Design the inner structure of a 6 kg rover for dusty ground, 2,000 a year (mm; x aft, z up from the floor under the middle axle). Six wheel-unit faces, 25 across, bolt on at y ±58, z 40, x 0 and ±86 by M3 screws 17 apart along x: end units enter from below with 7 pilots and 19 long, 4 thick shafts and react 0.75 N m, middle ones need their 9 bearings kept in, and each may carry 29 N at y ±87. It fits under a deck at z 82 that falls 45° from x ±91.7, above a belly at z 27, and takes deck screws (M3: -66/62, ±34), board posts (M3: ±29, ±34), display posts (M2.5: 75.5, ±20), host screws (M2.5: ±29, ±24.5), the ends of a carrier's screws, which are tapped into the deck (M2.5: -37/21, ±43), a 51x5 socket at y 24.5, host jacks 52 wide that end forward at x -55.5, a way down to the USB port, card slot and servo socket of the board below as far aft as x -12, panel nuts along x 50, and straps at x ±38, y ±53.

Everything hangs from a top or bolts to a side, so an upturned U does the job: 2 mm 5052 sheet, laser-cut and folded twice, with no tool to pay for. The peak torque puts 0.75 / 0.017 = 44 N on each wheel-unit screw.

At the ends, a 4.6 mm keyhole lets the 4 mm shaft rise from below into a 7.3 mm pilot hole. The wheel's load pushes the pilot up, against the closed side. In the middle a 7.8 mm hole passes the axle but is smaller than the 9 mm bearing, so the wall keeps the bearing in.

The walls follow the sloping deck with a gap of 0.5 and stop 0.5 above the belly. Holes of 4.2 take press nuts and standoffs, four of 3.4 in the top clear the carrier's screws, and the host's holes are tapped M2.5 in the sheet. The top is cut out for the socket, the host's jacks, the ports of the board below, the display and the panel nuts, and the bends are notched for the straps. Each wall end also has a 5.5 mm towing hole.

The part in CadQuery (millimetres):

```python
"""Frame."""

import math
import cadquery as cq

WHEELBASE = 86  # from axle to axle
AXLE_Z = 40
DECK_Z = 84
FLOOR_Z = 25  # ground clearance
BODY_Y = 60  # outside of the nose and of the frame's walls
T = 2
BEND_R = 2
BEND_OUT = BEND_R + T
SLOPE = 45  # nose, tail, their lips and the belly's flanges
COS = math.cos(math.radians(SLOPE))
M3_CLEAR = 3.4
CLINCH_HOLE = 4.2
FOLD_GAP = 0.5
DECK_X = 92.5  # where deck and nose meet
NOSE_X = 122  # where nose and lip meet; the tail mirrors the nose
NOSE_Z = DECK_Z - (NOSE_X - DECK_X)
BELLY_SCREW_DOWN = 23
STRAP_X, STRAP_YS, STRAP_L, STRAP_W = 38, (53, 76.5), 21, 3
DECK_SCREWS = [(x, y) for x in (-66, 62) for y in (-34, 34)]
CARRIER_HOLES = [(x, y) for x in (-37, 21) for y in (-43, 43)]  # 58 x 86 pattern of a Jetson Nano carrier, tapped M2.5 in the deck; the frame only clears the screws
PANEL_X = 50  # the row of fittings
AERIAL_Y = 31.5
JACK_Y = 15.7
BUTTON_Y = 0
HOST_X, HOST_Y = 29, 24.5  # Raspberry Pi pattern, 58 x 49, tapped M2.5 in the frame
HOST_HOLES = [(x, y) for x in (-HOST_X, HOST_X) for y in (-HOST_Y, HOST_Y)]
HEADER_PITCH = 2.54
HEADER_COLUMNS = 20
HEADER_L, HEADER_W = HEADER_PITCH * HEADER_COLUMNS, 5
WINDOW_X = 75.5
WINDOW_SCREW_Y = 20
GLASS_L, GLASS_W = 11.5, 30  # 0.91 inch OLED
FRAME_Z = DECK_Z - T
FRAME_UNDER = FRAME_Z - T
WALL_IN = BODY_Y - T
WALL_TOP, WALL_LOW = FRAME_Z - BEND_OUT, FLOOR_Z + T + FOLD_GAP
FRAME_X, RELIEF_W = 88, 2  # its top lies under the deck
PROW_X, PROW_LOW, PROW_CHAMFER = 120.5, 36, 5
TOW_HOLE, TOW_D = (113.5, 42.5), 5.5
KEYHOLE_W = 4.6  # lets a motor's shaft in from below; the gearbox covers it
PILOT_HOLE, IDLER_HOLE = 7.3, 7.8
BAY_FROM, BAY_STEP, BAY_TO, BAY_Y, HEADER_PLAY = -65, -33, -12, 28.5, 0.5
PANEL_SLOT_W, BUTTON_ROOM, JACK_ROOM = 12, 20, 16  # room for the panel nuts
STRAP_PORT_Y = STRAP_YS[0] - STRAP_W / 2  # a strap passes from slot to slot close under the deck, through the bend and no lower
FLANGE_SCREW_Z = NOSE_Z - (BELLY_SCREW_DOWN + T) * COS
TRAY_X = NOSE_X - (BELLY_SCREW_DOWN - T) * COS - (FLANGE_SCREW_Z - FLOOR_Z)  # where floor and flange meet
FACE_SCREW_X = 8.5
BOARD_HOLES = [(x, y) for x in (-29, 29) for y in (-34, 34)]


def both_sides(half):
    """Corners on the +x side, and their mirror images."""
    return [*half, *((-x, y) for x, y in reversed(half))]


WINDOW_SCREWS = [(WINDOW_X, side * WINDOW_SCREW_Y) for side in (-1, 1)]


def frame_top():
    """The flat of the frame's top, between its two bends."""
    edge = BODY_Y - BEND_OUT
    end, near, far = HEADER_L / 2 + HEADER_PLAY, HOST_Y - HEADER_W / 2 - HEADER_PLAY, HOST_Y + HEADER_W / 2 + HEADER_PLAY
    bay = [(BAY_FROM, BAY_Y), (BAY_STEP, BAY_Y), (BAY_STEP, near)]
    header = [(-end, near), (-end, far), (end, far), (end, near)]
    under = cq.Workplane("XY", origin=(0, 0, FRAME_UNDER))
    opening = (
        under.polyline([*bay, *header, (BAY_TO, near), (BAY_TO, -near), *((x, -y) for x, y in reversed(bay))])
        .close()
        .extrude(T)
        .edges("|Z")
        .fillet(1)
    )
    window = under.center(WINDOW_X, 0).rect(GLASS_L + 1.5, GLASS_W + 1.5).extrude(T).edges("|Z").fillet(1)
    return (
        cq.Workplane("XY", origin=(0, 0, FRAME_UNDER))
        .rect(2 * FRAME_X, 2 * edge)
        .extrude(T)
        .cut(opening)
        .cut(window)
        .pushPoints([(PANEL_X, 0)])
        .slot2D(2 * AERIAL_Y + PANEL_SLOT_W, PANEL_SLOT_W, 90)
        .cutBlind(T)
        .pushPoints([(PANEL_X, BUTTON_Y)])
        .circle(BUTTON_ROOM / 2)
        .cutBlind(T)
        .pushPoints([(PANEL_X, JACK_Y)])
        .circle(JACK_ROOM / 2)
        .cutBlind(T)
        .pushPoints(DECK_SCREWS + BOARD_HOLES + WINDOW_SCREWS)
        .circle(CLINCH_HOLE / 2)
        .cutBlind(T)
        .pushPoints(CARRIER_HOLES)
        .circle(M3_CLEAR / 2)
        .cutBlind(T)
    )


def side_wall():
    """A side wall of the frame below its bend, drawn in x and z. Its ends follow the nose and the belly."""
    under_nose = DECK_X + DECK_Z - (T + FOLD_GAP) / COS  # x + z along the slope
    ear = FRAME_Z - FOLD_GAP
    prow = [(PROW_X, under_nose - PROW_X), (PROW_X, PROW_LOW + PROW_CHAMFER), (PROW_X - PROW_CHAMFER, PROW_LOW), (TRAY_X + PROW_LOW - FLOOR_Z, PROW_LOW)]
    half = [(FRAME_X, WALL_TOP), (FRAME_X + RELIEF_W, WALL_TOP), (FRAME_X + RELIEF_W, ear), (under_nose - ear, ear), *prow, (TRAY_X + WALL_LOW - FLOOR_Z, WALL_LOW)]
    prow_from = prow[-1][0] - 1
    plate = (
        cq.Workplane("XZ", origin=(0, BODY_Y, 0))
        .polyline(both_sides(half))
        .close()
        .extrude(T)
        .edges("|Y")
        .filter(lambda e: abs(e.Center().x) > prow_from)
        .fillet(1.5)
        .pushPoints(both_sides([(FRAME_X + RELIEF_W / 2, WALL_TOP)]))
        .circle(RELIEF_W / 2)
        .cutBlind(T)
        .pushPoints(both_sides([TOW_HOLE]))
        .circle(TOW_D / 2)
        .cutBlind(T)
        .pushPoints(both_sides([(WHEELBASE, AXLE_Z)]))
        .circle(PILOT_HOLE / 2)
        .cutBlind(T)
    )
    mouth = [(KEYHOLE_W / 2, AXLE_Z), (KEYHOLE_W / 2, WALL_LOW + 1), (KEYHOLE_W / 2 + 1, WALL_LOW)]
    for axle in (-WHEELBASE, WHEELBASE):
        plate = plate.polyline([(axle + x, z) for x, z in both_sides(mouth)]).close().cutBlind(T)
    return (
        plate.pushPoints([(0, AXLE_Z)])
        .circle(IDLER_HOLE / 2)
        .cutBlind(T)
        .pushPoints([(axle * WHEELBASE + way * FACE_SCREW_X, AXLE_Z) for axle in (-1, 0, 1) for way in (-1, 1)])
        .circle(M3_CLEAR / 2)
        .cutBlind(T)
    )


bend = (
    cq.Workplane("YZ")
    .moveTo(WALL_IN - 3, FRAME_Z)
    .lineTo(BODY_Y - BEND_OUT, FRAME_Z)
    .tangentArcPoint((BODY_Y, WALL_TOP), relative=False)
    .lineTo(BODY_Y, WALL_TOP - 1)
    .lineTo(WALL_IN, WALL_TOP - 1)
    .lineTo(WALL_IN, WALL_TOP)
    .tangentArcPoint((BODY_Y - BEND_OUT, FRAME_UNDER), relative=False)
    .lineTo(WALL_IN - 3, FRAME_UNDER)
    .close()
    .extrude(FRAME_X, both=True)
)
wall = bend.union(side_wall())

strap_ports = (
    cq.Workplane("XY", origin=(0, 0, WALL_TOP))
    .rarray(2 * STRAP_X, STRAP_PORT_Y + BODY_Y + 1, 2, 2)
    .box(STRAP_L, BODY_Y + 1 - STRAP_PORT_Y, 2 * BEND_OUT, centered=(True, True, False))
)
frame = (
    frame_top()
    .union(wall)
    .union(wall.mirror("XZ"))
    .cut(strap_ports)
    .pushPoints(HOST_HOLES)
    .circle(2.5 / 2)  # tapped M2.5
    .cutBlind(T)
)

result = frame
```
